We need a cold cup that stands between a cryopump's room-temperature housing and its coldest surfaces. It is held at about 70 K by a heat station under its floor.

Datum: the station's upper face. It is 68 mm across, with a central boss 32 mm in diameter and 4 mm high, and four M4 threads on a 30 mm radius. Indium foil 0.2 mm thick goes between.

The housing's bore is 97 mm, and the inner ends of its port pipes come in to a radius of 47.5 mm. The inlet face is 129 mm above the datum; nothing may pass it, and the cup must lift out through the 97 mm opening. Inside stands an array 65 mm across at 15 K. Four small copper blocks will be soldered inside near the rim to carry a louvre.

Two sensor wires pass out sideways towards a port 15 mm above the datum and, seen from above, 15° anticlockwise from one of the M4 threads. Up to 3.4 W of radiation falls in from the inlet. Build rate: 300 a year.

Heat that lands near the rim must run down the whole wall. In 1 mm OFHC copper, 3.4 W at the very top warms the rim by 3.4 × 0.124 / (400 × 283×10⁻⁶) = 3.7 K. Stainless steel conducts some fifty times less and would not stay cold.

At 300 a year the cup is spun from sheet, in two stages because it is deep. That asks for one thickness and a round corner, here 5 mm inside.

It is 91 mm outside: 3 mm from the housing, 2 mm from the port pipes, and small enough to lift out. The rim ends 4 mm below the inlet face.

The floor has a 33 mm hole that drops over the station's boss, and four 4.5 mm screw holes. A 10 mm hole in the wall faces the sensor port. Bright nickel outside takes up little heat from the housing. The inside is blackened, so that stray radiation is absorbed and not passed on to the array.

CAD program (build123d, mm):

```python
"""Shield. z = 0 is the upper face of its floor, 1.2 mm above the station's upper face.

STATION1_Z (the station's upper face), SENSOR_Z and SHIELD_TOP are heights above the pump's foot.
"""

from build123d import *

CLEAR = {3: 3.4, 4: 4.5, 5: 5.5, 6: 6.4}  # screw: clearance hole
SENSOR_Z = 311
STATION1_Z = 296
SHIELD_TOP = 421
TUBE_D = 100
SENSOR_ANGLE = -30
SHIELD_SCREWS = PolarLocations(30, 4, 45).locations
FOIL = 0.2
SHIELD_T = 1
SHIELD_R = 44.5
SHIELD_HOLE = 33
WIRE_HOLE = 10
SHIELD_Z = STATION1_Z + FOIL + SHIELD_T
SHIELD = [(SHIELD_HOLE / 2, 0), (SHIELD_R, 0), (SHIELD_R, SHIELD_TOP - SHIELD_Z)], SHIELD_T, 5


def boss(d, z0, z1, at=((0, 0),), plane=Plane.XY, mode=Mode.ADD):
    with BuildSketch(plane.offset(z0)) as sketch:
        with Locations(*at):
            Circle(d / 2)
    extrude(sketch.sketch, z1 - z0, mode=mode)


def hole(d, z0, z1, at=((0, 0),), plane=Plane.XY):
    boss(d, z0, z1, at, plane, Mode.SUBTRACT)


def radial(angle, z):
    """A plane through the pump's axis that looks outward at this angle and height."""
    return Plane(Pos(0, 0, z) * Rot(0, 0, angle + 90) * Rot(90, 0, 0))


def spun(profile, thickness, corner):
    with BuildPart() as part:
        with BuildSketch(Plane.XZ):
            with BuildLine():
                FilletPolyline(*profile, radius=corner)
                offset(amount=thickness, side=Side.RIGHT)
            make_face()
        revolve(axis=Axis.Z)
    return part.part


with BuildPart() as part:
    add(spun(*SHIELD))
    hole(CLEAR[4], -SHIELD_T, 0, SHIELD_SCREWS)
    hole(WIRE_HOLE, 0, TUBE_D, plane=radial(SENSOR_ANGLE, SENSOR_Z - SHIELD_Z))

result = part.part
```
